- Holds the suction valve under a bottle-top pump and carries the filling tube. It comes out for cleaning with ordinary tools.
- Distances run down from its sealing face.
- Pump base: M12 x 1 port, open at 12 mm. The face presses on a PTFE washer, 10 mm outside, 7 mm bore.
- Ball retainer: three arms, 8 mm across, from 0 to 6 mm, held by the washer.
- Valve seat: ceramic ring, 8.1 mm across, from 6 to 10 mm. It must stay put and let nothing past its outside.
- Filling tube: FEP, 8 x 6 mm, pushed on by hand with about 35 N.
- Clear passage at least 3 mm.
- All of it must pass a 33 mm opening.
- Up to 1.3 bar above the closed valve.
- Water and ethanol, always wet; 15 to 40 °C.
- 10,000 pumps a year, one in each.

One small piece combines valve cage, screw and hose barb. ETFE stands both liquids and, unlike PTFE, can be injection moulded. Split halves form the outside and a core pin from each end the inside.

- **Seat pocket:** bored to 8.0 mm after moulding, because the ring's 0.1 mm press fit has to seal as well as hold.
- **Cage:** 8.2 to 8.4 mm wide and 6 mm deep, so the retainer ends flush and the washer traps it.
- **Nose:** 10 mm across, the same as the washer.
- **Hexagon:** 10 mm across flats and 4 mm high. It starts 1.5 mm outside the port, and the barb below it is narrower, so a plain socket fits over it.
- **Barb:** 6.25 mm in a 6 mm tube, which stretches it by 0.25 mm. It tapers to 5.6 mm at the end to start the tube, and 8.5 mm of length is free for it.
- **Passage:** 3.5 mm, widening to 4 mm at the tip, so the pin draws.

CAD program (OpenSCAD, mm):

```openscad
// Inlet casing, drawn upside down: +Z points down in the pump. Origin on the face that bears on the washer; the barbed spigot takes a filling tube of FEP 8 x 6

$fn = 96;

DRAFT = 0.5;
PASSAGE = 3.5;
PORT_D = 12;
PORT_DEPTH = 13;
NOSE_R = 5;
NOSE_H = 2;
SEAT_D = 8;
SEAT_H = 4;
CAGE_H = 6;
INLET_H = 26;
INLET_HEX = 10;
INLET_HEX_H = 4;
BARB_D = 6.25;

eps = 0.01;

hexagon = PORT_DEPTH + 0.5;
floor_z = CAGE_H + SEAT_H;

module body() {
    rotate_extrude()
        polygon([
            [0, 0], [NOSE_R, 0], [NOSE_R, NOSE_H - 1], [PORT_D / 2, NOSE_H],
            [PORT_D / 2, hexagon], [BARB_D / 2, hexagon],
            [3, INLET_H - 4], [BARB_D / 2, INLET_H - 4], [2.8, INLET_H], [0, INLET_H]
        ]);
}

// Drafted hexagon, sunk by eps into the body
module spanner_hex() {
    translate([0, 0, hexagon - eps])
        cylinder(
            h = INLET_HEX_H + eps,
            r1 = (INLET_HEX / 2 + eps * tan(DRAFT)) / cos(30),
            r2 = (INLET_HEX / 2 - INLET_HEX_H * tan(DRAFT)) / cos(30),
            $fn = 6
        );
}

module bore() {
    rotate_extrude()
        polygon([
            [0, -eps], [SEAT_D / 2 + 0.2, -eps], [SEAT_D / 2 + 0.2, 0],
            [SEAT_D / 2 + 0.1, CAGE_H - 0.5], [SEAT_D / 2, CAGE_H], [SEAT_D / 2, floor_z],
            [PASSAGE / 2, floor_z], [PASSAGE / 2 + 0.25, INLET_H],
            [PASSAGE / 2 + 0.25, INLET_H + eps], [0, INLET_H + eps]
        ]);
}

difference() {
    union() {
        body();
        spanner_hex();
    }
    bore();
}
```
